- Job: end fitting that joins a sensor head's water tube to the customer's quarter-inch face-seal line, inside a vacuum chamber.
- Datum: the crest of the sealing bead, measured back along the axis.
- Customer's side: bead on a 7.85 mm circle, 0.4 mm proud of the face; head 11.4 mm; collar 12.65 mm, 2.4 mm long from the shoulder; the split nut pulls on a shoulder 4.8 mm behind the crest and closes round an 8.9 mm neck.
- Head's side: tube 6.35 mm outside, 0.9 wall, cut square, furnace brazed in.
- Water at up to 4 bar inside, 1e-7 mbar outside, leakage under 1e-9 mbar·L/s; bakeout 130 °C.
- The waterway should not narrow below the tube's bore.
- 400 a year.

Everything in front of the shoulder belongs to the face seal, so the freedom is in the back half. All of it is round, which makes it a turned part, in 316L for water and brazing.

The neck runs 7.7 mm back from the shoulder. Its end has a socket 6.4 mm across and 4 mm deep, which leaves 0.025 mm a side for braze round the tube and a 1.25 mm wall outside it. The 4.6 mm through bore leaves a 0.9 mm step at the socket's floor, equal to the tube's wall, so the water meets no ledge.

The bead is a 1.2 mm radius, turned in one piece with the face so that no joint crosses the seal. Its inner edge stays 0.7 mm clear of the bore. Small chamfers on neck, collar and head help the nut on.

The model, in CadQuery:

```python
"""Gland. z runs from the mouth of the tube's socket, at 0, to the crest of the sealing bead, at 12.5."""

import cadquery as cq

EDGE = 0.3
TUBE_BORE = 4.6
SOCKET_D = 6.4
SOCKET_L = 4
GLAND_L, GLAND_NECK, GLAND_COLLAR, GLAND_HEAD, GLAND_NOSE = 12.5, 8.9, 12.65, 11.4, 4.8  # face seal 1/4, closed by the customer's split nut
BEAD_D, BEAD_R, BEAD_H = 7.85, 1.2, 0.4


shoulder, face = GLAND_L - GLAND_NOSE, GLAND_L - BEAD_H

neck = cq.Workplane("XY").circle(GLAND_NECK / 2).extrude(shoulder).faces("<Z").edges().chamfer(EDGE)
head = (
    cq.Workplane("XY", origin=(0, 0, shoulder))
    .circle(GLAND_HEAD / 2)
    .extrude(face - shoulder)
    .faces(">Z")
    .edges()
    .chamfer(2 * EDGE)
)
collar = (
    cq.Workplane("XY", origin=(0, 0, shoulder))
    .circle(GLAND_COLLAR / 2)
    .extrude(GLAND_NOSE / 2)
    .edges("%CIRCLE")
    .chamfer(EDGE)
)
bead = (
    cq.Workplane("XZ")
    .moveTo(BEAD_D / 2, GLAND_L - BEAD_R)
    .circle(BEAD_R)
    .revolve(360, (0, 0), (0, 1))
)

result = (
    neck.union(head)
    .union(collar)
    .union(bead)
    .faces("<Z")
    .workplane(origin=(0, 0, 0))
    .cboreHole(TUBE_BORE, SOCKET_D, SOCKET_L)
)
```
